When a robot's base axis overruns, a sliding steel stop is driven towards a fixed steel anchor. This part lies between them and softens the blow. One stands at each end of the anchor, and both should be the same piece. With 400 robots a year, 800 are needed.

Heights are from the flange that it rests on, radii from the robot's upright axis:

- the ring-shaped room lies between radii 52 and 65 mm, under a turning rim at 42 mm;
- anchor and stop have flat radial end faces, 90° apart at rest;
- a steel pin, 4 mm thick, stands 11 mm out of the anchor's face at radius 60 mm and height 20.5 mm;
- the blow brings up to 180 J and 14 kN, and may shorten the part by 20 mm;
- the part must not rattle, or wander when the stop moves away.

The room is closed and dry.

Rubber-like material hardly changes volume, so a buffer that filled the room could not shorten. I therefore leave it space to swell. The section is 9 mm wide, from radius 55.8 to 64.8 mm, and 41 mm high: 369 mm². Shortened by 20 of its 95 mm it needs about 467 mm², and the room offers 13 x 42 = 546 mm².

At 14 kN that section bears 38 MPa, which calls for a hard grade: polyurethane of 65 Shore D. I mill it from plate, since the shape is a plain ring segment and 800 a year don't need a mould.

It spans 90.4° in a 90° gap, so it sits with about 0.4 mm of squeeze and can't rattle. A hole of 3.8 mm, about 12 mm deep, grips the 4 mm pin and keeps the buffer on the anchor when the stop slides away. The hole lies at half the height, so the same piece, turned over, fits the anchor's other end.

The part in CadQuery (millimetres):

```python
"""J1 buffer."""

import math
import cadquery as cq


def polar(r, angle):
    return r * math.cos(math.radians(angle)), r * math.sin(math.radians(angle))


J1_STOP_HALF_ANGLE, J1_ANCHOR_HALF_ANGLE, BUFFER_SQUEEZE = 50, 40, 0.2
BUFFER_INNER, BUFFER_OUTER, BUFFER_HIGH = 55.8, 64.8, 41
BUFFER_HALF_ANGLE = (180 - J1_STOP_HALF_ANGLE - J1_ANCHOR_HALF_ANGLE) / 2 + BUFFER_SQUEEZE
BUFFER_PIN_R = 60
BUFFER_HOLE = (3.8, 12)  # diameter, depth


def segment(inner, outer, half_angle, high):
    """A length of ring about axis 1, with its middle on +y; z = 0 is the reducer's flange."""
    return (
        cq.Workplane("XY")
        .moveTo(*polar(inner, 90 - half_angle))
        .lineTo(*polar(outer, 90 - half_angle))
        .threePointArc((0, outer), polar(outer, 90 + half_angle))
        .lineTo(*polar(inner, 90 + half_angle))
        .threePointArc((0, inner), polar(inner, 90 - half_angle))
        .close()
        .extrude(high)
    )


def buffer_pin(angle, side):
    """The plane across the ring that far from +y, on a buffer's pin; it faces anticlockwise if side is 1."""
    return cq.Plane(
        origin=(*polar(BUFFER_PIN_R, 90 + angle), BUFFER_HIGH / 2),
        xDir=(0, 0, 1),
        normal=(*polar(side, 180 + angle), 0),
    )


BUFFER_END = buffer_pin(BUFFER_SQUEEZE - BUFFER_HALF_ANGLE, -1)

pin_hole = (
    cq.Workplane(BUFFER_END)
    .workplane(offset=-BUFFER_HOLE[1])
    .circle(BUFFER_HOLE[0] / 2)
    .extrude(BUFFER_HOLE[1] + 1)
)

result = segment(BUFFER_INNER, BUFFER_OUTER, BUFFER_HALF_ANGLE, BUFFER_HIGH).cut(pin_hole)
```
